Between the desk foot and the elbow of a screen arm we need a rigid member that turns at both ends and hides two 7 mm cables. Take the lower swivel axis and the desktop as datum. The lower socket opens downward at 42 mm and takes a plastic sleeve of 37 mm outside diameter, 34.5 mm long. The upper socket is 157 mm forward, opens upward at 195 mm and takes a 33 mm sleeve, 31.5 mm long. Beyond that length each sleeve has a 1 mm flange, 43 mm across, that lies on the socket's mouth. Both sleeves narrow by 0.55° a side from the mouth and have a small key, 2.8 mm wide, on one side; opposite it an M6 brake screw enters, 17 mm from the lower mouth and 15 mm from the upper. A cable cover closes the underside with two 3.5 mm tapping screws, 66 and 110 mm forward. The worst load is 48 N m of bending, or 34 N m of twist with the elbow turned aside. It's for offices, 200,000 a year.

Two sockets at different heights, joined by a sloping body with room for cables, suggest a casting, and 200,000 a year pays for the die. I use A380 aluminium with walls of about 3.5 mm, painted.

The body climbs at 28° and is open underneath, so the die can form the cable room and a cover can close it. An open channel is weak in twist, though, and 34 N m is the hard case. Five ribs zigzag between the side walls under the roof; the last is 3.5 mm thick and runs into the upper hub, where the load enters. The side walls join that hub with a 2 mm radius.

Both sockets are milled to the sleeves' taper, so the sleeves wedge tight, and a cast notch in each takes the key. The brake screws are tapped from the opposite side, the lower one through an added boss. Two posts under the roof have 3.1 mm pilot holes for the cover's screws.

The part in CadQuery (millimetres):

```python
"""Lower arm."""

from math import asin, cos, degrees, hypot, radians, sin, tan
import cadquery as cq

DRAFT = 1.5
STOCK = 0.5  # left on cast seats for the cutter
PILOT = (3.1, 8.2)
BOSS_TOP = 41
BASE_SWIVEL = (37, 36, 17)
ELBOW_SWIVEL = (33, 33, 15)
BRAKE_D = 6
BRAKE_BOSS = (6.2, 24)
SLEEVE_FLANGE = 1
SLEEVE_KEY = (1.4, 3)
SEAT_TAPER = 0.55
ARM_L, ARM_SLOPE, ARM_TOP, ARM_SEAM, ARM_EDGE, ARM_WALL = 157, 28, 116.5, 87.5, 78, 3.5
ARM_R, ARM_TAPER, ARM_DRAFT, ARM_CREASE, ARM_BEVEL, ARM_ROUND, ARM_CHEEK, ARM_NOTCH = 21.9, 4.5, 0.6, 103.5, 2.2, 2.5, -23, -43
HUB_R, HUB_SWELL, HUB_BOTTOM, HUB_BELLY, HUB_TOP = 22, 0.3, 163, 181, 195
ARM_RIB = -44
RIB_PITCH = 22
COVER_SCREWS = (ARM_RIB - RIB_PITCH, ARM_RIB - 3 * RIB_PITCH)
HUB_RIB, HUB_FILLET = (14 - ARM_L, 10), 2  # where the last rib ends in the hub; the round between hub and side walls


def slope(angle):
    return tan(radians(angle))


def polar(radius, angle, centre=(0, 0)):
    return centre[0] + radius * cos(radians(angle)), centre[1] + radius * sin(radians(angle))


def turned(*corners):
    """A solid of revolution about z through corners (r, z)."""
    return cq.Workplane("XZ").polyline(corners).close().revolve(360, (0, 0, 0), (0, 1, 0))


def taper(radius, z0, z1, draft):
    """A drafted round that has this radius at z0 and narrows toward z1."""
    return turned((0, z0), (radius, z0), (radius - abs(z1 - z0) * slope(draft), z1), (0, z1))


def slab(half, *corners):
    """A side profile (x, z) drawn out to both sides of the middle plane."""
    return cq.Workplane("XZ", origin=(0, half, 0)).polyline(corners).close().extrude(2 * half)


def rib(start, end, width, z0, z1):
    """A drafted rib that has this width at its free edge z0."""
    dx, dy = end[0] - start[0], end[1] - start[1]
    root = width / 2 + abs(z1 - z0) * slope(DRAFT)
    return (
        cq.Workplane(cq.Plane(origin=(start[0], start[1], 0), xDir=(-dy, dx, 0), normal=(dx, dy, 0)))
        .polyline([(-width / 2, z0), (width / 2, z0), (root, z1), (-root, z1)])
        .close()
        .extrude(hypot(dx, dy))
    )


def socket_r(swivel, z):
    """Socket and sleeve share one slight taper; z counts from the socket's mouth."""
    return swivel[0] / 2 - z * slope(SEAT_TAPER)


def socket_cut(swivel):
    """What the cutters take from a cast socket: face, lead-in and seat."""
    return turned((0, -1), (25, -1), (25, 0), (swivel[0] / 2 + 0.5, 0), *[(socket_r(swivel, z), z) for z in (0.5, swivel[1])], (0, swivel[1]))


def cast_socket(swivel, depth):
    """With a notch for the sleeve's key."""
    notch = taper(SLEEVE_KEY[0] + 0.2, -STOCK, SLEEVE_KEY[1] + 0.5, 3).translate((0, -swivel[0] / 2, 0))
    return taper(swivel[0] / 2 - STOCK, -STOCK, depth, 1).union(notch)


def side_hole(swivel, d):
    return cq.Workplane("XZ", origin=(0, 12, swivel[2])).circle(d / 2).extrude(-15)


def blind_hole(d, depth):
    """A drilled hole along +z with its point."""
    return turned((0, 0), (d / 2, 0), (d / 2, depth), (0, depth + d / 2 * slope(31)))


ARM_FOOT = BOSS_TOP + SLEEVE_FLANGE


def at_foot(tool):
    return tool.translate((0, 0, ARM_FOOT))


def at_hub(tool):
    return tool.rotate((0, 0, 0), (0, 1, 0), 180).translate((-ARM_L, 0, HUB_TOP))


SOCKETS = [(at_foot, BASE_SWIVEL), (at_hub, ELBOW_SWIVEL)]


def on_arm(x, height):
    return x, height - x * slope(ARM_SLOPE)


def arm_half(x, z):
    return ARM_R + (z - ARM_FOOT) * slope(ARM_DRAFT) + ARM_TAPER * x / ARM_L


def under_arm_line(height):
    return slab(40, on_arm(-200, height), (-200, 0), (40, 0), on_arm(40, height))


def trough_section(x, closed, opened, inset, lean, radius):
    """Across the arm, with rounded corners at height closed; its sides lean out toward height opened."""
    z0, z1 = on_arm(x, closed)[1], on_arm(x, opened)[1]
    wide = arm_half(*on_arm(x, ARM_SEAM)) - inset
    y0, y1 = wide - abs(closed - ARM_SEAM) * slope(lean), wide + abs(opened - ARM_SEAM) * slope(lean)
    return cq.Sketch().polygon([(-y1, z1), (y1, z1), (y0, z0), (-y0, z0), (-y1, z1)]).vertices(">Y").fillet(radius)


def arm_trough(near, far, *section):
    """A loft along the arm."""
    return (
        cq.Workplane("YZ", origin=(near, 0, 0))
        .placeSketch(trough_section(near, *section), trough_section(far, *section).moved(cq.Location((0, 0, far - near))))
        .loft(ruled=True)
    )


def cover_seat(x):
    return on_arm(x, ARM_SEAM - 1)[1]


def arm_blank(height, inset=0):
    """The arm's plan, from its foot up to one of the sloping lines."""
    lean = degrees(asin(ARM_TAPER / ARM_L))
    plans = []
    for z in (ARM_FOOT - STOCK, 210):
        r = arm_half(0, z) - inset
        near, far = polar(r, 90 + lean), polar(r - ARM_TAPER, 90 + lean, (-ARM_L, 0))
        plan = (
            cq.Workplane("XY", origin=(0, 0, z))
            .moveTo(near[0], -near[1])
            .threePointArc((r, 0), near)
            .lineTo(*far)
            .lineTo(far[0], -far[1])
            .close()
        )
        plans.append(plan.val())
    return cq.Workplane(obj=cq.Solid.makeLoft(plans, True)).intersect(under_arm_line(height))


def sloping_face(part):
    return part.faces(cq.selectors.ParallelDirSelector(cq.Vector(sin(radians(ARM_SLOPE)), 0, cos(radians(ARM_SLOPE)))))


foot, roof = ARM_FOOT - STOCK, ARM_TOP - ARM_WALL / cos(radians(ARM_SLOPE))
neck = taper(arm_half(0, 135), 135, foot, ARM_DRAFT)
hub = turned(
    (0, HUB_BOTTOM), (HUB_R - 2.2, HUB_BOTTOM), (HUB_R + HUB_SWELL, HUB_BELLY), (HUB_R, HUB_TOP + STOCK), (0, HUB_TOP + STOCK)
).translate((-ARM_L, 0, 0))
knee = (ARM_SEAM - HUB_BOTTOM) / slope(ARM_SLOPE)

# zigzag ribs take the twist of the open channel, and the last leads it into the hub
ribs = rib((18 - ARM_L, -1), (23 - ARM_L, -1), 2.6, HUB_BOTTOM - 3, 200)  # blunts the die's wedge between that rib and the hub
for k in range(5):
    x, side = ARM_RIB - k * RIB_PITCH, (-1) ** k
    start, width = ((x - 15, side * 22), 2.6) if k < 4 else (HUB_RIB, ARM_WALL)
    ribs = ribs.union(rib(start, (x + 15, -side * 22), width, on_arm(x + 15, ARM_SEAM + 3)[1], 200))
ribs = ribs.cut(under_arm_line(ARM_SEAM + 3))

end_wall = [(15 - ARM_L + (z - HUB_BOTTOM) * slope(DRAFT), z) for z in (60, 200)]
room = (
    arm_trough(-13, 14 - ARM_L, roof, 60, ARM_WALL - 0.5, 1, 3.5)
    .cut(slab(40, *end_wall, (-180, 200), (-180, 60)))
    .faces("<X")
    .edges("not <Z")
    .fillet(HUB_FILLET)
    .cut(neck)
    .cut(taper(HUB_R - 1.8, HUB_TOP, HUB_BOTTOM, 1).translate((-ARM_L, 0, 0)))
    .cut(rib((-12, -30), (-12, 30), 3, 60, 140))
    .cut(ribs)
)

body = arm_blank(ARM_CREASE)
shoulder = cq.Solid.makeLoft(
    [sloping_face(part).val().outerWire() for part in (body, arm_blank(ARM_TOP, ARM_BEVEL))], True
)  # the bevelled shoulder
arm = body.union(cq.Workplane(obj=shoulder))
arm = sloping_face(arm).edges("not <X").fillet(ARM_ROUND)

underside = slab(
    30,
    (-180, HUB_BOTTOM),
    (knee, HUB_BOTTOM),
    on_arm(ARM_NOTCH - 0.3, ARM_SEAM),
    on_arm(ARM_NOTCH, ARM_EDGE),
    on_arm(ARM_CHEEK - 0.4, ARM_EDGE),
    (ARM_CHEEK, 75),
    (-6, 67),
    (-5.3, 30),
    (-180, 30),
).cut(neck)
brake_boss = taper(BRAKE_BOSS[0], 19, BRAKE_BOSS[1], 5).rotate((0, 0, 0), (1, 0, 0), -90).translate((0, 0, ARM_FOOT + BASE_SWIVEL[2]))
arm = (
    arm.cut(underside)
    .cut(slab(40, (-200, HUB_TOP - 1), (0, HUB_TOP - 1), (0, 220), (-200, 220)))
    .union(hub)
    .union(brake_boss)
    .cut(room)
)
for x in COVER_SCREWS:
    post = taper(4.1, cover_seat(x) + 32, cover_seat(x), 1).translate((x, 0, 0))
    arm = arm.union(post.intersect(under_arm_line(roof + 1)))
arm = arm.cut(at_foot(cast_socket(BASE_SWIVEL, 83)).intersect(under_arm_line(roof)))
arm = arm.cut(at_hub(cast_socket(ELBOW_SWIVEL, HUB_TOP - HUB_BOTTOM)))

for at_mouth, swivel in SOCKETS:
    arm = arm.cut(at_mouth(socket_cut(swivel))).cut(at_mouth(side_hole(swivel, BRAKE_D)))
for x in COVER_SCREWS:
    arm = arm.cut(blind_hole(*PILOT).translate((x, 0, cover_seat(x))))

result = arm
```
